At each end of a slatted bench, a short rail joins the front and rear legs just under the seat and carries the last seat board. Measure from the floor midway between the two legs, with Y toward the rear one.

The legs have flats at y = ±140.5, about 26 mm wide and 44 mm high, from z = 331 to 375. In each is a 24 mm hole centred at z = 359, with its mouth rounded by 2 mm and its floor at y = ±177.5. A 2.5 x 45 mm nail with a 4 mm head pins each joint. The seat board's underside is at z = 367. The board is 50 mm wide and 264 mm long, centred over the rail, and has 2 mm nails on its centreline at y = -55, 0 and 55, which reach z = 345.

Someone may sit anywhere on that board with 1,100 N, even on its outer edge, 23 mm off centre. As a separate case, sway puts about 18 N m into each joint. The bench stands under a roof in damp air. Quantity: 600 a year.

A sitter on the board's edge must not prise it off, so the bed has to be wider than the board. The holes fix the bed 8 mm above the rail's axis. There a 56 mm pole gives a flat 53.7 mm wide, while a 50 mm pole would give only 47 mm.

The rail is teak, with turned tenons and a milled bed. In the middle, 1,100 x 281 / 4 = 77 N m gives about 10 MPa on the 36 mm that remains below the bed.

The tenons are 23.8 mm across and 36 mm long, which leaves 0.2 mm for glue and 1 mm at the tip. The bed takes 4 mm off the top of each tenon's root. With clamped ends and the sitter a third of the way along, the nearer root would see 1,100 x 281 x 4 / 27 = 46 N m, or 46 MPa against 53 MPa for young teak; real legs give and lower this.

The shoulder's edge is rounded by 8 mm, which keeps it off the lower rim of the flat but widens the gap beside the round leg. Two slanted recesses take nails through the tenons.

The model, in CadQuery:

```python
"""Upper end rail.

It lies along X, which is the brief's Y, with the origin on its axis, 359 mm above the floor.
Y points to the middle of the bench.
"""

import cadquery as cq

LEG_D = 60  # legs and rails are straight, without the knots and crooks that differ from branch to branch
SPAN_Y = 335
RAIL_D = 56
SHOULDER_R = 8  # an end rail's rounded end
END_BED = 8
END_JOINT = (24, 40)
SPOT_DEPTH = 3
GLUE_GAP, TIP_GAP = 0.2, 1  # off a tenon's diameter and length
COVE_R = 2  # a tenon's root and tip, and a mortise's mouth
RECESS_D = 4.5
RECESS_DEPTH = 2.5
TOE_BACK, TOE_INWARD = 8, 8  # seat rails are skew-nailed at 45 degrees from behind the shoulder, end rails inward of their axis


def tenon(span, post_d, joint, sunk=SPOT_DEPTH, tip_gap=TIP_GAP):
    """Radius, root and tip of a tenon, from the middle of a pole that spans two posts."""
    drill, depth = joint
    face = (span - post_d) / 2
    return (drill - GLUE_GAP) / 2, face + sunk, face + depth - tip_gap


END_TENON = tenon(SPAN_Y, LEG_D, END_JOINT)
END_BED_L = 2 * (END_TENON[1] + COVE_R)
UPPER_PINS = [
    cq.Plane(origin=(side * (END_TENON[1] - TOE_BACK), TOE_INWARD, END_BED), normal=(-side, 0, 1))
    for side in (-1, 1)
]


def recesses(pins):
    """Shallow holes for the joint nails' heads."""
    holes = cq.Workplane()
    for pin in pins:
        holes.add(cq.Workplane(pin).circle(RECESS_D / 2).extrude(RECESS_DEPTH, both=True))
    return holes.combine()


def end_rail():
    """A pole along X with a rounded shoulder and a tenon at each end."""
    r, root, tip = END_TENON
    return (
        cq.Workplane("XY")
        .lineTo(tip, 0)
        .lineTo(tip, r - COVE_R)
        .tangentArcPoint((tip - COVE_R, r), relative=False)
        .lineTo(root + COVE_R, r)
        .tangentArcPoint((root, r + COVE_R), relative=False)
        .lineTo(root, RAIL_D / 2 - SHOULDER_R)
        .tangentArcPoint((root - SHOULDER_R, RAIL_D / 2), relative=False)
        .lineTo(0, RAIL_D / 2)
        .close()
        .revolve(360, (0, 0, 0), (1, 0, 0))
        .mirror("YZ", union=True)
    )


bed = (
    cq.Workplane("XY")
    .workplane(offset=END_BED)
    .rect(END_BED_L, RAIL_D)
    .extrude(RAIL_D / 2)
)

result = end_rail().cut(bed).cut(recesses(UPPER_PINS))
```
